Design the left front roof member of a roll cage, 12 a year. It runs forward over the driver and turns down toward the dash.

The datum is the centre of its rear end. Coordinates are outward to the left, forward, and up. At the datum it leaves a coupler, heading 12 out and 115 down for every 288 forward. It ends in a second coupler at (139.9, 467.1, -401.4), heading 166 out and 609 down for every 225 forward. Both couplers suit round tube 45 mm outside and have 39.5 mm plugs. A 32 mm cross tube meets its axis at (40.5, 274.5, -73.9).

With the vehicle overturned on its nose, it bends with up to 670 N m near the place where it turns down. It stays outdoors all year.

The two couplers fix the end directions, and the cross tube fixes one point between them. Only one straight line crosses both end directions and passes through that point, so the member has three straights and two bends: 12.5 degrees near the rear, then 56 degrees down toward the dash.

The couplers call for tube of 45 mm with a 2.5 mm wall, which leaves a 40 mm bore over the 39.5 mm plugs. Its section modulus is 3,360 mm3, so 670 N m gives 200 MPa. S355 keeps a margin for a harder fall.

Bending one tube avoids welds at the corners, where the load is highest. Both bends have the same 100 mm centre-line radius, so one former does the job. The straights left are about 72, 222 and 288 mm. The middle one is long enough for the cross tube to land clear of both bends.

CAD program (CadQuery, mm):

```python
"""Left front hoop, from the centre of its rear end: y forward, z up, and x to the right, so outward is -x."""

import math
import cadquery as cq

BIG = 40
CAGE_CROSS_Y = 305
CAGE_CROSS_Z = 942
DASH_Y = 1400
TOP_Z = 835
HOOD_Z = TOP_Z + BIG / 2
PAD_T = 10
FOOT_T = 6
CAGE_D = 45
CAGE_WALL = 2.5
CAGE_BEND = 100
COUPLER_L = 76
CAGE_REAR_FOOT = (436, CAGE_CROSS_Y, CAGE_CROSS_Z + BIG / 2 + PAD_T + FOOT_T)
CAGE_FRONT_FOOT = (398, DASH_Y, HOOD_Z + PAD_T + FOOT_T)
CAGE_BENDS = [(280, 326, 1460), (168, 612, 1655), (180, 900, 1540), (232, 1175, 1480)]
CAGE_JOINT_Z = (1190, 1135)  # heights of the cage's lowest couplers, rear and front; this hoop runs from one at 1585 to the front one


def flip(point, side):
    x, y, z = point.toTuple()
    return cq.Vector(side * x, y, z)


def bent(points, diameter, wall=0, radius=0):
    """Tube or rod along straights that are joined by bends of one radius, or of one each."""
    points, edges = [cq.Vector(p) for p in points], []
    start, radii = points[0], radius if isinstance(radius, tuple) else (radius,) * len(points)
    for before, here, after, radius in zip(points, points[1:], points[2:], radii):
        back, on = (before - here).normalized(), (after - here).normalized()
        half = back.getAngle(on) / 2
        first, last = here + back * (radius / math.tan(half)), here + on * (radius / math.tan(half))
        middle = here + (back + on).normalized() * (radius / math.sin(half) - radius)
        edges += [cq.Edge.makeLine(start, first), cq.Edge.makeThreePointArc(first, middle, last)]
        start = last
    path = cq.Wire.assembleEdges(edges + [cq.Edge.makeLine(start, points[-1])])
    profile = cq.Workplane(cq.Plane(origin=points[0], normal=points[1] - points[0])).circle(diameter / 2)
    if wall:
        profile = profile.circle(diameter / 2 - wall)
    return profile.sweep(path)


CAGE_LINE = [cq.Vector(p) for p in (CAGE_REAR_FOOT, *CAGE_BENDS, CAGE_FRONT_FOOT)]


def cage_point(segment, z):
    a, b = CAGE_LINE[segment : segment + 2]
    return a + (b - a) * ((z - a.z) / (b.z - a.z))


def cage_way(segment):
    return (CAGE_LINE[segment + 1] - CAGE_LINE[segment]).normalized()


COUPLERS = [(cage_point(0, CAGE_JOINT_Z[0]), cage_way(0)), (cage_point(2, 1585), cage_way(2)), (cage_point(4, CAGE_JOINT_Z[1]), cage_way(4))]


def hoop_path(part, side):
    """The rear (0) or front (1) hoop between two couplers, from its own origin."""
    (a, a_way), (b, b_way) = COUPLERS[part : part + 2]
    points = [a + a_way * (COUPLER_L / 2), *CAGE_LINE[1 + 2 * part : 3 + 2 * part], b - b_way * (COUPLER_L / 2)]
    return [flip(p - points[0], side) for p in points]


part = 1
side = -1

result = bent(hoop_path(part, side), CAGE_D, CAGE_WALL, CAGE_BEND)
```
